- Four of these guide a film carriage up a steel mast; 800 a year.
- Each is fixed to a flat plate, the trolley. Datum: the trolley's face and the mast's centre line.
- The mast's rail is a flat painted lip, 3 thick. Its near face is 8 from the trolley, and its free edge is 36 from the centre line. The edge strays by 1.
- Each block must hold the lip from the front, from behind and at its edge.
- The trolley has two M6 threads per block, 24 from the centre line and 28 apart along the mast.
- The chain's guards reach out to 12 from the centre line. The block passes them and must never touch.
- Load: up to about 200 N on the lip's face, at 60 mm/s.
- No lubrication; dust and film scraps.

Running dry on painted steel at 60 mm/s calls for a plastic that slides well and keeps its size, so I use acetal. The blocks are milled from bar; 800 simple blocks a year don't press for a mould.

The block is 50 x 34 x 24 mm. A groove 4 mm wide takes the 3 mm lip with 0.5 play on each face. Its bottom lies 34.5 from the centre line, 1.5 short of the lip's edge, so a lip that strays by 1 still runs free.

The lip overlaps the groove by 14 mm: 200 N / (14 x 50) = 0.29 MPa, so wear should be slow.

The inner side stands at 16, which is 4 mm off the chain's guards. With all side play used and the lip 1 astray, 1.5 mm is left. Counterbores 13 wide and 8 deep sink the M6 heads and washers below the face.

The part in FreeCAD (millimetres):

```python
"""Slider. It stands on the trolley at z = 0; the groove takes the mast's lip."""

import FreeCAD as App
import Part
from FreeCAD import Vector

SIDES = (-1, 1)
CLEAR = {3: 3.4, 4: 4.5, 5: 5.5, 6: 6.6, 8: 9, 10: 11, 12: 13}  # ISO 273
MAST_REAR = -30
MAST_T = 3
LIP_Y = 36
TROLLEY_X = -38
SLIDER_FRONT, SLIDER_Y, SLIDER_H, SLIDER_SCREW_Y, SLIDER_SCREW_Z, SLIDER_SINK = -14, (16, 50), 50, 24, 14, 8  # the upper pair passes the idler's guards, with all side play taken up
SLIDER_SINK_D, SLIDER_PLAY, SLIDER_SIDE_PLAY = 13, 0.5, 1.5  # on each face and at each edge of the lips, which stray by 1 in bending and welding


def block(xs, ys, zs):
    return Part.makeBox(abs(xs[1] - xs[0]), abs(ys[1] - ys[0]), abs(zs[1] - zs[0]),
                        Vector(min(xs), min(ys), min(zs)))


def holes(d, depth, points):
    """Holes that go in at points on a face that looks up."""
    return [Part.makeCylinder(d / 2, depth, p, Vector(0, 0, -1)) for p in points]


SLIDER_T = SLIDER_FRONT - TROLLEY_X
SLIDER_GROOVE = (MAST_REAR - TROLLEY_X - SLIDER_PLAY, MAST_REAR + MAST_T - TROLLEY_X + SLIDER_PLAY)

slider = block((-SLIDER_H / 2, SLIDER_H / 2), SLIDER_Y, (0, SLIDER_T))
slider = slider.cut(block((-SLIDER_H, SLIDER_H), (LIP_Y - SLIDER_SIDE_PLAY, SLIDER_Y[1]), SLIDER_GROOVE))
places = [Vector(s * SLIDER_SCREW_Z, SLIDER_SCREW_Y, SLIDER_T) for s in SIDES]
for hole in holes(CLEAR[6], SLIDER_T, places) + holes(SLIDER_SINK_D, SLIDER_SINK, places):
    slider = slider.cut(hole)

result = slider.removeSplitter()
Part.show(result)
```
